A fairing is wanted over the electric motor on the left wing of a foam aeroplane; the motor's own mount carries thrust and torque to the spar, so the fairing sees only air at up to 100 km/h and warmth from the motor. Measured from the wing's leading edge and chord plane at the motor's station, where the chord is 208 mm and the wing 29 mm thick, the motor is 35 mm across, with its axis 4 mm below the chord plane and its base 10 mm ahead of the edge. Behind it stands a mounting plate 44 mm square with 6 mm corners, centred on the motor's axis, its front face 7.5 mm ahead of the edge. Between the two is a cross mount, which comes off with the motor: its four arms lie on the plate's diagonals, reach 18.9 mm from the axis to each side and upward, and are screwed on from the front. Two cheeks, flush with the plate's sides, run back from it into the wing and stand up to 11 mm above the chord plane. The propeller needs everything more than 40 mm ahead of the edge kept clear. Cooling air has to pass the motor and go on into the wing, through an opening in its underside 12 to 73 mm behind the edge. Make 3,000 a year.

Since no thrust passes through it, this can be a light shell of steam-moulded EPO, glued to the wing's upper skin. Its underside is cut to the wing's exact shape, which sets its height and tilt and gives a glue face along both sides and across the rear. Along the span the wing hardly changes, so there the mounting plate locates it and has to be in place first.

It runs from 32 mm ahead of the leading edge to 54 mm behind it and is 58 mm wide at most. Over the last 13 mm it narrows from 44 to 24 mm, about 38° on each side, and it ends in a step 4.4 mm high. That is too blunt for the air to close behind it, but the wake, at most 44 x 8 mm, costs under 0.2 N at 100 km/h. Front and underside are open. The motor can therefore be taken out forwards, and air enters all round it. The mounting plate all but closes the tunnel, so the air leaves below, round the plate, and goes on to the opening under the wing.

Inside are two tunnels. The front one is 39 mm wide, 2 mm clear above the motor and about 4 mm at its sides, since the foam ends 8.5 mm above the motor's axis. The cross mount's arms pass through it with 0.6 mm to spare. From the mounting plate back it widens to 44.2 mm, 0.1 mm clear of the plate's edges, with matching corners. Above the motor the foam is 4 mm thick at the front lip and about 8 mm further back. Sharp upper corners in the front tunnel would thin the lip to 2.6 mm, and foam under 3 mm does not fill. These two corners are therefore rounded to a radius of 3 mm, which leaves 3.2 mm of foam and still lets the cross mount past.

CAD program (build123d, mm):

```python
"""Left nacelle.

x runs outward from the aeroplane's middle, with the motor's axis at 250; y runs aft from the leading edge and z up from the chord plane.
"""

import math
from functools import cache
from build123d import *

DRAFT = 1.5
TRAILING_EDGE = 3  # the thinnest foam that fills
CAMBER = 0.29  # of the thickness
WING_JOINT = 102.5
RIB_W = 13.3
JOINT_GAP = 0.1
WING_ROOT, WING_END = (WING_JOINT + RIB_W, 0, 214, 30), (748, 0, 186, 25)
NACELLE_X = 250
NACELLE = [(-32, 27.5, 19.5), (-27, 28.5, 21.3), (-15, 29, 24), (5, 28.5, 27.3), (25, 27, 28.5), (41, 24, 28), (50, 19.5, 27), (54, 14, 26)]
NACELLE_FOOT, TUNNEL_HALF, TUNNEL_CORNER = 4.5, 19.5, 3  # the rounded corner keeps the front lip thick enough to fill
MOTOR_Z, MOTOR_BASE_Y = -4, -10
CROSS_T = 2.5
MOUNT_HALF = 22
MOUNT_CORNER = 6


def lean(angle):
    return math.tan(math.radians(angle))


def between(a, b, at):
    """The row that lies between rows a and b where their first number is at."""
    share = (at - a[0]) / (b[0] - a[0])
    return tuple(p + (q - p) * share for p, q in zip(a, b))


def face(points, radius=0.0):
    """A polygon with its sharper corners rounded."""
    points = [Vector(p) for p in points]
    outline = Face(Wire.make_polygon(points))
    sharp = [b for a, b, c in zip(points[-1:] + points, points, points[1:] + points[:1]) if (b - a).get_angle(c - b) > 20]
    corners = [v for v in outline.vertices() if any((Vector(v) - p).length < 1e-6 for p in sharp)]
    return outline.fillet_2d(radius, corners) if radius else outline


def grown(outline, by):
    """A polygon with each side moved outward."""
    turn = math.copysign(1, sum(a[0] * b[1] - b[0] * a[1] for a, b in zip(outline, outline[1:] + outline[:1])))
    sides = [Vector(b[1] - a[1], a[0] - b[0]).normalized() * turn for a, b in zip(outline, outline[1:] + outline[:1])]
    moved = [Vector(*p) + (m + n) * (by / (1 + m.dot(n))) for p, m, n in zip(outline, sides[-1:] + sides, sides)]
    return [(p.X, p.Y) for p in moved]


def prism(outline, axis, narrow, wide, radius=0.0, draft=DRAFT):
    """An outline of the other two coordinates, true at narrow and opening with draft toward wide."""
    put = {"x": lambda p, t: (t, *p), "y": lambda p, t: (p[0], t, p[1]), "z": lambda p, t: (*p, t)}[axis]
    more = abs(wide - narrow) * lean(draft)
    ends = [face([put(p, t) for p in grown(outline, by)], radius and radius + by) for t, by in ((narrow, 0), (wide, more))]
    return Solid.make_loft([end.outer_wire() for end in ends], ruled=True)


def foil_point(u, chord, thick, camber, side):
    """Distance from the nose and height of a NACA four-digit section's upper (1) or lower (-1) skin; u is the root of the chord's share."""
    s = u * u
    half = 5 * (thick - 0.35 * TRAILING_EDGE) * (0.2969 * u - 0.126 * s - 0.3516 * s ** 2 + 0.2843 * s ** 3 - 0.1036 * s ** 4)
    middle = camber * thick * (1 - ((s - 0.4) / (0.4 if s < 0.4 else 0.6)) ** 2)
    nose_draft = 0.08 * thick * (u - s)
    return Vector(chord * s + nose_draft, middle + side * (half + s * TRAILING_EDGE / 2))


def foil(put, chord, thick, camber, inset=0.0, end=1.0, sides=(1, -1)):
    """The section's outline, moved in by inset and cut off at the share end; put lays it in space."""
    skins = []
    for side in sides:
        points, first = [put(inset + 0.25 * max(inset, 0), 0)], 0.03 * max(inset, 0)
        for k in range(1, 15):
            u = first + (math.sqrt(end) - first) * k / 14
            p, ahead = (foil_point(v, chord, thick, camber, side) for v in (u, u + 1e-4))
            way = (ahead - p).normalized()
            points.append(put(p.X + inset * side * way.Y * (k < 14), p.Y - inset * side * way.X))
        skins.append(Edge.make_spline(points, parameters=list(range(15))))
    if len(skins) == 2:
        return Wire([skins[0], Edge.make_line(skins[0] @ 1, skins[1] @ 1), skins[1]])
    corner = put(chord * end, 0)
    return Wire([skins[0], Edge.make_line(skins[0] @ 1, corner), Edge.make_line(corner, skins[0] @ 0)])


def panel_section(row, camber, inset=0.0, end=1.0):
    x, front, rear, thick = row
    return foil(lambda s, h: Vector(x, front + s, h), rear - front, thick, camber, inset, end)


def wing_row(x):
    return between(WING_ROOT, WING_END, x)


@cache
def wing_panel():
    return Solid.make_loft([panel_section(row, CAMBER) for row in (wing_row(WING_JOINT + JOINT_GAP), WING_END)], ruled=True)


@cache
def nacelle_form():
    sections = []
    for y, w, top in NACELLE:
        points = [Vector(NACELLE_X + w * a, y, NACELLE_FOOT + (top - NACELLE_FOOT) * b)
                  for a, b in ((1, 0), (0.98, 0.35), (0.91, 0.68), (0.74, 0.9), (0.4, 0.98), (0, 1))]
        points += [Vector(2 * NACELLE_X - p.X, y, p.Z) for p in points[-2::-1]]
        sections.append(Wire([Edge.make_spline(points, parameters=[0, 1, 2, 3, 4.3, 5.8, 7.3, 8.6, 9.6, 10.6, 11.6]), Edge.make_line(points[-1], points[0])]))
    return Solid.make_loft(sections)


MOUNT_Y = MOTOR_BASE_Y + CROSS_T


def nacelle_tunnels():
    """Round the motor, and wider from the motor plate on."""
    def tunnel(half, front, radius):
        x0, x1, roof = NACELLE_X - half, NACELLE_X + half, MOTOR_Z + half
        return prism([(x0 - 0.5, -20), (x0, roof), (x1, roof), (x1 + 0.5, -20)], "y", front, 40, radius, draft=0)

    return [tunnel(TUNNEL_HALF, -50, TUNNEL_CORNER), tunnel(MOUNT_HALF + 0.1, MOUNT_Y - 0.1, MOUNT_CORNER)]


@cache
def make_left_nacelle():
    with BuildPart() as nacelle:
        add(nacelle_form())
        add(wing_panel(), mode=Mode.SUBTRACT)
        add(nacelle_tunnels(), mode=Mode.SUBTRACT)
    return nacelle.part


result = make_left_nacelle()
```
